Inside a servo motor, the front bearing's outer ring must stay clamped in an aluminium flange that grows away from it when warm. Design the piece that clamps it.

Take the bearing's rear face as datum. The ring is 42 outside, and its face can be pressed from 37 outward; the inner ring, 27 across, turns. The flange's boss lies 0.2 below the datum and has four M3 threads on a 51 mm circle, at 45 degrees. Potted windings begin 3.2 behind the datum, and the surrounding housing bore is 75. The iron core, with its alternating field, starts 12 behind.

The shaft may push rearward with 150 N. Temperature is about 80 C, dry. Quantity: 10,000 a year.

There are 3.2 mm between bearing and windings, screw heads included. That leads to a flat plate of 2.5 mm with countersunk M3 screws, whose heads end flush and leave 0.7 mm.

The plate is blanked from strip, then drilled and countersunk in a jig. The 37 mm bore covers the outer ring's face and clears the turning inner ring by 5 mm all round. As the boss lies 0.2 below the ring, tightening the screws loads the ring first.

The outline is a 52 mm square, clipped on a 68 mm circle. The screws sit in its corners, so the sides need no more width, and the circle clears the housing.

Stainless 304 is non-magnetic and gathers no stray flux from the end turns. The gain is small at 9.5 mm from the core, but the steel also needs no plating.

CAD program (FreeCAD, mm):

```python
"""Bearing retainer."""

import math
import FreeCAD as App
import Part
from FreeCAD import Vector

M3_CLEAR = 3.4
M3_SINK_D = 2.24 * 3
RETAINER_D = 68
RETAINER_SIDE = 52
RETAINER_BORE = 37
RETAINER_T = 2.5
RETAINER_PCD = 51
CORNER_R = 4


def polar(r, degrees):
    return r * math.cos(math.radians(degrees)), r * math.sin(math.radians(degrees))


def ring_of(pcd, count, first=0):
    return [polar(pcd / 2, first + k * 360 / count) for k in range(count)]


RETAINER_POINTS = ring_of(RETAINER_PCD, 4, 45)


def retainer_outline():
    half = RETAINER_SIDE / 2
    outer_r = RETAINER_D / 2
    # centres of the two corner rounds, tangent to a flat and to the outer circle
    x = half - CORNER_R
    y = math.sqrt((outer_r - CORNER_R) ** 2 - x ** 2)
    angle = math.degrees(math.atan2(y, x))
    c1 = Vector(x, y, 0)
    c2 = Vector(y, x, 0)

    p0 = Vector(half, -y, 0)
    p1 = Vector(half, y, 0)
    p2 = Vector(*polar(outer_r, angle), 0)
    p3 = Vector(*polar(outer_r, 90 - angle), 0)
    p4 = Vector(y, half, 0)
    quarter = [
        Part.LineSegment(p0, p1).toShape(),
        Part.Arc(p1, c1 + Vector(*polar(CORNER_R, angle / 2), 0), p2).toShape(),
        Part.Arc(p2, Vector(*polar(outer_r, 45), 0), p3).toShape(),
        Part.Arc(p3, c2 + Vector(*polar(CORNER_R, 90 - angle / 2), 0), p4).toShape(),
    ]
    edges = [
        e.rotated(Vector(0, 0, 0), Vector(0, 0, 1), 90 * k)
        for k in range(4)
        for e in quarter
    ]
    return Part.Face(Part.Wire(edges))


part = retainer_outline().extrude(Vector(0, 0, RETAINER_T))
part = part.cut(Part.makeCylinder(RETAINER_BORE / 2, RETAINER_T + 2, Vector(0, 0, -1)))

# 90 degree countersink: as deep as the radius grows
sink_depth = (M3_SINK_D - M3_CLEAR) / 2
for p in RETAINER_POINTS:
    part = part.cut(Part.makeCylinder(M3_CLEAR / 2, RETAINER_T + 2, Vector(*p, -1)))
    part = part.cut(
        Part.makeCone(M3_CLEAR / 2, M3_SINK_D / 2, sink_depth, Vector(*p, RETAINER_T - sink_depth))
    )

result = part
Part.show(result)
```
